This deck joins a mobile robot's wheeled base to the cabinet and arm above. Positions are in mm from the vehicle's centre, x rearward, y to the right.

- Below: 40 mm square posts, M8 threads, at (±190, ±255) and (±385, ±230).
- Above: posts with M8 threads at (−85, ±288), (85, ±288), (150, ±288), (−443, 168), (−140, 215), (−340, 245), (−330, −235), (−330, 30), (−135, −246), (−135, 30), (450, 0).
- Wheel guides, M6 threads, at (±95, ±202.5); they are aligned at assembly.
- Clamps underneath, M5 threads at (±40, ±184.5) and (±40, ±220.5). Their 12 mm rods rise 14 mm into the deck at (0, ±202.5).
- Sheet panels, M4: below at (±40, ±288), where a door closes 1 mm above the deck; above at (−96, ±150), (149, ±150).
- Door pins, 6 mm, at (±20, ±296).
- Outline within 940 × 620, corners R120.
- Cables and cooling air pass through.
- Load 1.4 kN, and 450 N m of tilt.
- 100 a year.

Nearly everything here is a hole position, so a flat plate cut by laser suits it. The small, countersunk and reamed holes follow in a jig.

I use 15 mm 6061-T6. The upper posts stand about 110 mm from the lower ones, so the arm's tilt bends the plate. It is worst toward the front or rear, where the posts are 170 mm apart: 450 / (2 × 0.17) ≈ 1,320 N on a post. A quarter of the 1.4 kN load adds 350 N, and 1,670 N × 110 mm on a 100 mm strip gives about 49 MPa, a fifth of the alloy's yield strength. The thickness is there for stiffness and for full countersinks.

Post screws are countersunk, from above for the base and from below for the cabinet, and so centre each post. The wheel guides get plain 6.6 mm holes instead, because they must shift to suit their slide before tightening. The clamp rods have 16 mm holes, 2 mm clear all round. The door pins are pressed into reamed holes.

Four windows with 20 mm corners let cables and air through and save weight. The outline stays 5 mm inside the cabinet's.

CAD program (build123d, mm):

```python
"""Deck."""

import math
from dataclasses import dataclass
from functools import cache
from build123d import *

PRESS = 0.01
LEAD = 0.5  # lead-in chamfer
PITCH = {2.5: 0.45, 3: 0.5, 4: 0.7, 5: 0.8, 6: 1, 8: 1.25, 10: 1.5, 12: 1}
CLEARANCE = {3: 3.4, 4: 4.5, 5: 5.5, 6: 6.6, 8: 9, 10: 11}
SUNK = 0.2  # countersunk heads lie this far under the face
DOWEL = 6
HALF_WIDTH = 310
CARRIER_FACE = 190
CARRIER_THICK = 25
GUIDE_X = 95
GUIDE_Y = CARRIER_FACE + CARRIER_THICK / 2
CLAMP_ROD = (6, 62)
CLAMP_SCREWS = (40, 18)
CASTER_X = 385
SIDE_PANEL_SCREWS = [(x, HALF_WIDTH - 22) for x in (-40, 40)]
HALF_LENGTH, CORNER, TOWER = 470, 120, 110
SHEET = 2
PLATE = 15
DECK_INSET = 5
NICHE_Y = 138
POST = 40
DOOR_POST_Y = HALF_WIDTH - SHEET - POST / 2
BASE_POSTS = [(s * x, t * y) for x, y in ((190, 255), (CASTER_X, 230)) for s in (-1, 1) for t in (-1, 1)]
CABINET_POSTS = [(x, s * DOOR_POST_Y) for x in (-85, 85, 150) for s in (-1, 1)]
NICHE_POSTS = [(-443, NICHE_Y + 30), (-140, 215), (-340, 245)]
HINGE_POST = (HALF_LENGTH - POST / 2, 0)
PLINTH_POSTS = [(-330, -235), (-330, 30)]
PLINTH_BLOCKS = [(-135, -246), (-135, 30)]
SIDE_SCREWS = (-150, 150)
SCREW_IN = 14  # from a skin's face to the screws in its flange
BACKPLATE_X = 135
FOOT_PINS = (-20, 20)
DECK_WINDOWS = ((-65, -165, 65, 165), (185, -215, 375, 215), (-340, -205, -140, 0), (-410, 150, -190, 205))


def section(*corners):
    """Half section of a turned piece, from corners (r, z); a third number chamfers the corner."""
    spots = [Vector(c[0], 0, c[1]) for c in corners]
    points = []
    for k, (corner, spot) in enumerate(zip(corners, spots)):
        neighbours = (spots[k - 1], spots[(k + 1) % len(spots)])
        points += [spot + (n - spot).normalized() * corner[2] for n in neighbours] if len(corner) > 2 else [spot]
    return Face(Wire.make_polygon(points))


def outline(*corners, plane=Plane.XY):
    """Face from corners (x, y); a third number rounds the corner."""
    spots = [Vector(c[0], c[1]) for c in corners]
    ends, edges = [], []
    for k, (corner, spot) in enumerate(zip(corners, spots)):
        a, b = (spots[k - 1] - spot).normalized(), (spots[(k + 1) % len(spots)] - spot).normalized()
        radius = corner[2] if len(corner) > 2 else 0
        half = math.radians(a.get_angle(b)) / 2
        ends.append((spot + a * radius / math.tan(half), spot + b * radius / math.tan(half)))
        if radius:
            crown = spot + (a + b).normalized() * (radius / math.sin(half) - radius)
            edges.append(Edge.make_three_point_arc(ends[-1][0], crown, ends[-1][1]))
    edges += [Edge.make_line(p[1], q[0]) for p, q in zip(ends, ends[1:] + ends[:1]) if (p[1] - q[0]).length > 1e-6]
    face = Face(Wire(edges))
    return plane * (face if face.normal_at().Z > 0 else -face)


def oblong(x0, y0, x1, y1, radius=0, plane=Plane.XY):
    return outline((x0, y0, radius), (x1, y0, radius), (x1, y1, radius), (x0, y1, radius), plane=plane)


@dataclass(frozen=True)
class Bore:
    """A hole that runs down -z from its place. kind: drilled, tapped or reamed; seat: counterbore (d, depth)."""

    d: float
    depth: float
    kind: str = "drilled"
    blind: bool = False
    sink: float = 0
    seat: tuple = ()

    drill = property(lambda h: round((h.d - PITCH[h.d]) * 10 + 0.01) / 10 if h.kind == "tapped" else h.d)
    drilled = property(lambda h: h.depth + (2.5 * PITCH[h.d] if h.kind == "tapped" and h.blind else 0))


def clear(thread, depth):
    return Bore(CLEARANCE[thread], depth)


def countersunk(thread, depth):
    return Bore(CLEARANCE[thread], depth, sink=2.24 * thread + 2 * SUNK)


def reamed(d, depth):
    return Bore(d, depth, "reamed", sink=d + 2 * LEAD)


hole_table = []  # (hole, place) of all that is bored


def bore(hole, places, above=0):
    """Cuts the hole at each place out of the piece that is being built."""
    r, mouth = hole.d / 2, max(hole.d, hole.sink, *hole.seat[:1]) / 2
    corners = [(0, above), (mouth + above * bool(hole.sink), above)]
    if hole.sink:
        corners += [(r, r - mouth)]
    if hole.seat:
        corners += [(mouth, -hole.seat[1]), (r, -hole.seat[1])]
    corners += [(r, -hole.depth)]
    if hole.drilled > hole.depth:
        corners += [(hole.drill / 2, -hole.depth), (hole.drill / 2, -hole.drilled)]
    corners += [(0, -hole.drilled - 0.3 * hole.drill * hole.blind)]
    cutter = Solid.revolve(section(*corners), 360, Axis.Z)
    add([place * cutter for place in places], mode=Mode.SUBTRACT)
    hole_table.extend((hole, place) for place in places)


UNDER = Rot(180, 0, 0)  # a hole or screw that comes from below


def spots(points, z=0, under=False):
    return [Pos(x, y, z) * (UNDER if under else Pos()) for x, y in points]


def grid(x, y):
    return [(s * x, t * y) for s in (-1, 1) for t in (-1, 1)]


def clamp_screws():
    return [(x, side * GUIDE_Y + y) for side in (-1, 1) for x, y in grid(*CLAMP_SCREWS)]


def side_screws(side):
    return [(side * (TOWER - SCREW_IN), y) for y in SIDE_SCREWS]


def backplate_screws():
    return [(BACKPLATE_X + SCREW_IN, y) for y in SIDE_SCREWS]


def side_panel_screws():
    return [(side * x, side * y) for side in (1, -1) for x, y in SIDE_PANEL_SCREWS]


def foot_pins():
    return [(x, side * (HALF_WIDTH - SCREW_IN)) for side in (-1, 1) for x in FOOT_PINS]


@cache
def make_deck():
    with BuildPart() as deck:
        with BuildSketch():
            RectangleRounded(2 * (HALF_LENGTH - DECK_INSET), 2 * (HALF_WIDTH - DECK_INSET), CORNER - DECK_INSET)
            for window in DECK_WINDOWS:
                add(oblong(*window, 20), mode=Mode.SUBTRACT)
        extrude(amount=PLATE)
        bore(countersunk(8, PLATE), spots(BASE_POSTS, PLATE))
        bore(countersunk(8, PLATE), spots(CABINET_POSTS + NICHE_POSTS + PLINTH_POSTS + PLINTH_BLOCKS + [HINGE_POST], under=True))
        bore(clear(6, PLATE), spots(grid(GUIDE_X, GUIDE_Y), PLATE))  # the wheel guides are aligned with their slide before they are tightened
        bore(countersunk(4, PLATE), spots(side_panel_screws(), PLATE))
        bore(clear(4, PLATE), spots(side_screws(-1) + backplate_screws(), PLATE))
        bore(clear(5, PLATE), spots(clamp_screws(), PLATE))
        bore(Bore(2 * CLAMP_ROD[0] + 4, PLATE), spots([(0, -GUIDE_Y), (0, GUIDE_Y)], PLATE))
        bore(reamed(DOWEL - 2 * PRESS, PLATE), spots(foot_pins(), PLATE))
    return deck.part


result = make_deck()
```
